Please design the front panel of a countertop fryer's body; we need 4,000 a year. It closes the front between two side panels and helps to carry the oil pan.

Datum: middle of the bottom edge, on the outside face.
- The body is 210 mm high, and the pan's rim rests on it at that height, within 3 mm of the outside face. The full pan weighs 110 N; allow 40 N here.
- The side panels' front returns lap over the outside face. Their inner faces are flat from 102.5 to 125.7 mm either side of the middle, then curve away.
- The side panels' own top and bottom flanges end 12.4 mm behind the outside face.
- The pan's wall hangs 13 mm behind the outside face.

It is wiped daily with detergent, gets hot fat on it, and is in full view.

The panel is seen and washed, so it is brushed 304 stainless, 0.8 mm thick. It is laser-cut and bent twice on the brake, with an inside radius of 0.8 mm.

It is 250 mm wide. Each edge then ends 0.7 mm before the side panel's corner starts to curve, and leaves a flat lap of 22.5 mm for spot welds.

Flanges at top and bottom turn 12.2 mm inwards. They meet the side panels' flanges with a 0.2 mm gap, close enough to tack at the top corners, and stay 0.8 mm clear of the pan's wall. They also stiffen a thin sheet that would otherwise drum. The pan's rim bears close to the bend, almost straight above the upright sheet, so its 40 N hardly bends the flange.

The model, in CadQuery:

```python
"""End panel."""

import cadquery as cq

THIN = 0.8
BODY_H = 210
END_W = 250
TOP_FLANGE = 13

top_flange = TOP_FLANGE - THIN

inside = (
    cq.Workplane("XY", origin=(0, THIN, THIN))
    .box(END_W, top_flange - THIN, BODY_H - 2 * THIN, centered=(True, False, False))
    .edges("|X and <Y")
    .fillet(THIN)
)

result = (
    cq.Workplane("XY")
    .box(END_W, top_flange, BODY_H, centered=(True, False, False))
    .edges("|X and <Y")
    .fillet(2 * THIN)
    .cut(inside)
)
```
